- Closes the front of a control cabinet against wood dust and carries the operator's controls.
- Datum: the middle of the cabinet's front, 1,215 mm above the floor. The front is 550 mm wide and 600 mm high, with a flat lip 20 mm wide all round.
- Seal: hollow foam, 14 mm wide and 20 mm high, glued inside the door; it works at 13 to 14 mm and pushes back with about 180 N in all.
- Two lift-off hinges on one side, 200 mm above and below the middle. Each has a leaf that covers 14 mm of depth in front of the lip.
- One quarter-turn lock with a 19 mm barrel; its cam reaches 30 mm and must hook behind the lip.
- Touch screen for a 192 x 138 mm cut-out; stop, reset and start buttons of 22 mm size.
- 60 a year.

Seal and hinges fix the depth. Flanges 15 mm deep in 1.5 mm sheet leave 13.5 mm for the seal, and give the hinge leaf's 14 mm a wall to be welded to, 12 mm of it flat. So the door is a shallow pan, laser-cut from DC01 steel and folded on four sides. The flanges stop the seal from being over-squeezed and stiffen the panel against its 180 N.

Each flange ends 5 mm short of the corner, outside the seal, so the corners need no welding.

The lock's 19.3 mm hole is at mid-height, 35 mm from the free edge. There it clears the seal, and the cam's 30 mm reach still gets well behind the 20 mm lip.

The screen's cut-out is centred 150 mm above the middle, 1,365 mm from the floor. The three 22.5 mm button holes lie in a row beneath it, 70 mm apart, which leaves room for a gloved hand on the stop button.

CAD program (CadQuery, mm):

```python
"""Cabinet door.

The origin is the middle of its outer face, 15 mm in front of the cabinet's front. Z points into the cabinet, Y up, and X toward the hinges, to the operator's left.
"""

import cadquery as cq

CABINET = (550, 600, 230)
CABINET_T = 1.5
DOOR_DEEP = 15
PANEL_HOLE, SCREEN_HOLE, SCREEN_AT = 22.5, (192, 138), (0, 150)  # the button holes are to IEC 60947-5-1, the cut-out is the screen's own
STOP_AT = (70, -10)
RESET_AT = (0, -10)
START_AT = (-70, -10)
LOCK_AT = (-240, 0)
LOCK_D = 19


def folded(across, deep, t, plane):
    """The section of a sheet with a flange bent up at each end, its inner bend radius equal to its thickness."""
    x, r = across / 2, 2 * t
    return (
        cq.Workplane(plane)
        .moveTo(-x, deep)
        .lineTo(-x, r)
        .tangentArcPoint((-x + r, 0), relative=False)
        .lineTo(x - r, 0)
        .tangentArcPoint((x, r), relative=False)
        .lineTo(x, deep)
        .lineTo(x - t, deep)
        .lineTo(x - t, r)
        .tangentArcPoint((x - r, t), relative=False)
        .lineTo(-x + r, t)
        .tangentArcPoint((-x + t, r), relative=False)
        .lineTo(-x + t, deep)
        .close()
    )


DOOR_CORNER = 5  # each flange stops this far short of the corner, outside the seal

w, h, _ = CABINET
sides = folded(w, DOOR_DEEP, CABINET_T, "XZ").extrude(h / 2 - DOOR_CORNER, both=True)
ends = folded(h, DOOR_DEEP, CABINET_T, "YZ").extrude(w / 2 - DOOR_CORNER, both=True)

cutouts = (
    cq.Workplane("XY", origin=(0, 0, -1))
    .pushPoints([STOP_AT, RESET_AT, START_AT])
    .circle(PANEL_HOLE / 2)
    .extrude(CABINET_T + 2)
    .pushPoints([LOCK_AT])
    .circle((LOCK_D + 0.3) / 2)
    .extrude(CABINET_T + 2)
    .pushPoints([SCREEN_AT])
    .rect(*SCREEN_HOLE)
    .extrude(CABINET_T + 2)
)

result = sides.union(ends).cut(cutouts)
```
